A car door's outside handle sits away from its latch, and a rod must carry its push to the latch's opening lever.

- Datum: axis of the lever's hole, z = 0 on the lever's rear face.
- At the lever, a plastic clip bushes the 6.8 mm hole in the 2 mm sheet and grips the rod where it runs on behind the lever, at z = -8.2. The clip can be made to suit the rod.
- The handle's end is at (-107.5, -137, -79.7), with a last stretch nearly along z to hook in.
- The door leaves a free way through (-14.5, -28, -8.2), (-34.5, -40.5, -9.7), (-47, -50.5, -13.2), (-69.5, -83.5, -31.7), (-86, -118, -55.7) and (-107.5, -133.5, -65.7).
- Push: up to 150 N, without lasting bend.
- Wet and salty. 200,000 a year.

The free way is crooked, up to about 17 mm off the straight line from the lever's hole to the handle's end, along which the push acts. A push of 150 N therefore bends it with 2,550 N mm, and this sets the thickness. In 5 mm wire the stress is 2,550/12.3 = 207 MPa, about 60% of the 355 MPa of S355. In 4 mm wire it would be 2,550/6.3 = 405 MPa, which would leave a lasting bend.

So the rod is 5 mm S355 wire, bent on a CNC bender and zinc plated. All bends have the same 6 mm centreline radius, so one bending tool makes them, with straight lengths between.

The first end turns square through the lever's hole and stands 5.3 mm beyond the rear face. Both ends have a 0.5 mm chamfer, which helps the wire into the clip's bore and the handle.

The model, in OpenSCAD:

```openscad
// Rod. Its x and y start from the axis of the lever's hole, those in ROD from the latch's catch shaft; the lever's rear face is at z = -20.8.

$fn = 96;

function polar(r, angle, about = [0, 0]) = about + r * [cos(angle), sin(angle)];

function bearing(point, about = [0, 0]) = atan2(point.y - about.y, point.x - about.x);

// A lever's point, turned about its pivot, which lies at about.
function turned(point, angle, about = [0, 0]) = polar(norm(point), bearing(point) + angle, about);

LEVER_AT = [-8, 8];
ROD_HOLE_AT = [-5, 33];
ROD_AT = turned(ROD_HOLE_AT, 0, LEVER_AT);
ROD_D = 5;
ROD_R = 6;
ROD_Z = -29;
ROD_CHAMFER = 0.5;
ROD = [
    [ROD_AT.x, ROD_AT.y, -15.5], [ROD_AT.x, ROD_AT.y, ROD_Z],
    [-27.5, 13, ROD_Z], [-47.5, 0.5, -30.5], [-60, -9.5, -34],
    [-82.5, -42.5, -52.5], [-99, -77, -76.5], [-120.5, -92.5, -86.5], [-120.5, -96, -100.5]
];

function unit(v) = v / norm(v);

// The arc that rounds a corner, as pairs of point and direction.
function bend(before, corner, after, r) =
    let (
        along = unit(corner - before),
        leaving = unit(after - corner),
        angle = acos(along * leaving),
        inward = unit(leaving - (along * leaving) * along),
        start = corner - r * tan(angle / 2) * along,
        steps = ceil(angle * $fn / 360)
    )
    [for (i = [0 : steps])
        let (a = angle * i / steps)
        [start + r * sin(a) * along + r * (1 - cos(a)) * inward,
         cos(a) * along + sin(a) * inward]];

// The whole centre line, as pairs of point and direction.
function rod_path() =
    let (
        points = [for (p = ROD) p - [ROD_AT.x, ROD_AT.y, 0]],
        last = len(points) - 1
    )
    concat(
        [[points[0], unit(points[1] - points[0])]],
        [for (i = [1 : last - 1])
            each bend(points[i - 1], points[i], points[i + 1], ROD_R)],
        [[points[last], unit(points[last] - points[last - 1])]]
    );

// A vector square to direction a, carried without twist to direction b.
function carried(v, a, b) = v - (v * b) / (1 + a * b) * (a + b);

// The direction in which the ring at station i starts.
function ring_start(path, i) =
    i == 0 ? unit(cross(path[0][1], [0, 1, 0]))
           : carried(ring_start(path, i - 1), path[i - 1][1], path[i][1]);

module bent_wire(path, d, chamfer) {
    end = len(path) - 1;
    // Point, direction and radius of each ring.
    stations = concat(
        [[path[0][0], path[0][1], d / 2 - chamfer],
         [path[0][0] + chamfer * path[0][1], path[0][1], d / 2]],
        [for (i = [1 : end - 1]) [path[i][0], path[i][1], d / 2]],
        [[path[end][0] - chamfer * path[end][1], path[end][1], d / 2],
         [path[end][0], path[end][1], d / 2 - chamfer]]
    );
    n = $fn;
    last = len(stations) - 1;

    points = [
        for (i = [0 : last])
            let (
                s = stations[i],
                u = ring_start(stations, i),
                v = cross(s[1], u)
            )
            for (j = [0 : n - 1])
                let (a = 360 * j / n)
                s[0] + s[2] * (cos(a) * u + sin(a) * v)
    ];

    faces = concat(
        [[for (j = [0 : n - 1]) j]],
        [for (i = [0 : last - 1], j = [0 : n - 1])
            let (k = (j + 1) % n)
            [i * n + k, i * n + j, (i + 1) * n + j, (i + 1) * n + k]],
        [[for (j = [n - 1 : -1 : 0]) last * n + j]]
    );

    polyhedron(points = points, faces = faces, convexity = 6);
}

module rod() {
    bent_wire(rod_path(), ROD_D, ROD_CHAMFER);
}

rod();
```
